- Turning output of a robot arm joint, with 57 N m peak torque.
- Datum: the output face; depths run into the joint.
- Driven parts have a 24 mm locating bore, eight M3 screws on a 54 mm circle and a 3 mm dowel at 20 mm radius, in line with one screw.
- A crossed roller bearing 50 x 66 x 8 begins at depth 7.5. Its inner ring ends at 58.2 mm diameter and its fixed outer ring starts at 58.3.
- A seal lip runs on a 60 mm diameter in front of the bearing.
- The reducer is held by eight M4 screws on a 24 mm circle, midway between the M3 screws. They pass through a hub that clamps the inner ring from behind and starts at depth 14.
- Cables pass through a central tube, 13 mm outside and 12.4 mm inside, which begins at depth 13.8.
- 60 a year.

The M4 circle decides the material. At 57 N m each of its eight screws must hold 594 N by friction (57 / 0.012 / 8), which takes about 4 kN of preload at a friction of 0.15. Aluminium 7075-T6 gives strong threads for that, tapped 7.5 mm deep.

The part is turned. A 60 mm rim carries the seal, and a 50 mm seat carries the bearing. Since the rim overlaps the fixed outer ring, only a 53.5 mm shoulder touches the bearing; the rest of that face stands back 0.5 mm. The seat ends at depth 13.8, so the hub clamps the ring and not the flange.

In front, a pilot of 23.97 mm, 2.5 mm long, centres the driven part. Eight M3 threads and a blind reamed dowel hole complete the face. The 12.5 mm bore continues the cable tube, with a chamfered mouth.

CAD program (CadQuery, mm):

```python
"""Output flange."""

import math
import cadquery as cq

PITCH = {2.5: 0.45, 3: 0.5, 4: 0.7, 5: 0.8, 6: 1, 8: 1.25, 12: 1.75}
PRESS = -0.01
REAM_STOCK = 0.2
LEAD_IN = 0.4
OUT_D, OUT_PCD, OUT_N, PILOT_D, PILOT_L, OUT_BORE = 60, 54, 8, 24, 2.5, 12.5
OUT_PIN, OUT_PIN_IN, OUT_PIN_R = (3, 10), 6, 20  # dowels: size, depth in their seat, place
ROLLER_BORE = 50
ROLLER_Z = 7.5
ROLLER_SHOULDER, ROLLER_RELIEF = 53.5, 0.5  # the flange bears on the inner ring of the RA5008 alone, and stands back from its outer ring
FLANGE_Z1 = 13.8
FLEX_PCD = 24
FLEX_N = 8
FLEX_THREAD = 7.5


def polar(radius, angle):
    return radius * math.cos(math.radians(angle)), radius * math.sin(math.radians(angle))


def bolt_circle(pcd, count, start=0.0):
    return [polar(pcd / 2, start + 360 * k / count) for k in range(count)]


def half_section(*corners):
    """A profile to revolve about z. Corners are (diameter, z) or (diameter, z, chamfer)."""
    points, plain = [], [cq.Vector(c[0] / 2, c[1]) for c in corners]
    for k, corner in enumerate(corners):
        neighbours = (plain[k - 1], plain[(k + 1) % len(plain)])
        points += [plain[k] + (other - plain[k]).normalized() * corner[2] for other in neighbours] if len(corner) > 2 else [plain[k]]
    return cq.Workplane("XZ").polyline([(p.x, p.y) for p in points]).close()


def drill(part, points, z, d, depth):
    """Flat-bottomed holes from height z: upwards, or downwards if depth is negative."""
    plane = cq.Workplane("XY", origin=(0, 0, z))
    return part.copyWorkplane(plane).pushPoints(points).circle(d / 2).cutBlind(depth)


def tap_blind(part, points, z, d, depth):
    """Tapped holes down from height z."""
    part = drill(part, points, z, d - PITCH[d], -(depth + 3 * PITCH[d]))
    return drill(part, points, z, d, -depth)


def ream_blind(part, points, z, d, depth):
    """Reamed holes up from height z."""
    part = drill(part, points, z, round(d - REAM_STOCK, 1), depth + 1)
    return drill(part, points, z, d, depth)


OUT_HOLES = bolt_circle(OUT_PCD, OUT_N)
FLEX_HOLES = bolt_circle(FLEX_PCD, FLEX_N, 22.5)
OUT_PIN_AT = (0, -OUT_PIN_R)


def make_output_flange():
    flange = half_section(
        (OUT_BORE, -PILOT_L, 0.8),
        (PILOT_D - 0.03, -PILOT_L, LEAD_IN),
        (PILOT_D - 0.03, 0),
        (OUT_D, 0, LEAD_IN),
        (OUT_D, ROLLER_Z - ROLLER_RELIEF, 1),
        (ROLLER_SHOULDER, ROLLER_Z - ROLLER_RELIEF),
        (ROLLER_SHOULDER, ROLLER_Z),
        (ROLLER_BORE, ROLLER_Z),
        (ROLLER_BORE, FLANGE_Z1, LEAD_IN),
        (OUT_BORE, FLANGE_Z1),
    ).revolve(360, (0, 0), (0, 1))
    flange = drill(flange, OUT_HOLES, 0, 3, ROLLER_Z)
    flange = tap_blind(flange, FLEX_HOLES, FLANGE_Z1, 4, FLEX_THREAD)
    return ream_blind(flange, [OUT_PIN_AT], 0, OUT_PIN[0] + PRESS, OUT_PIN_IN)


result = make_output_flange()
```
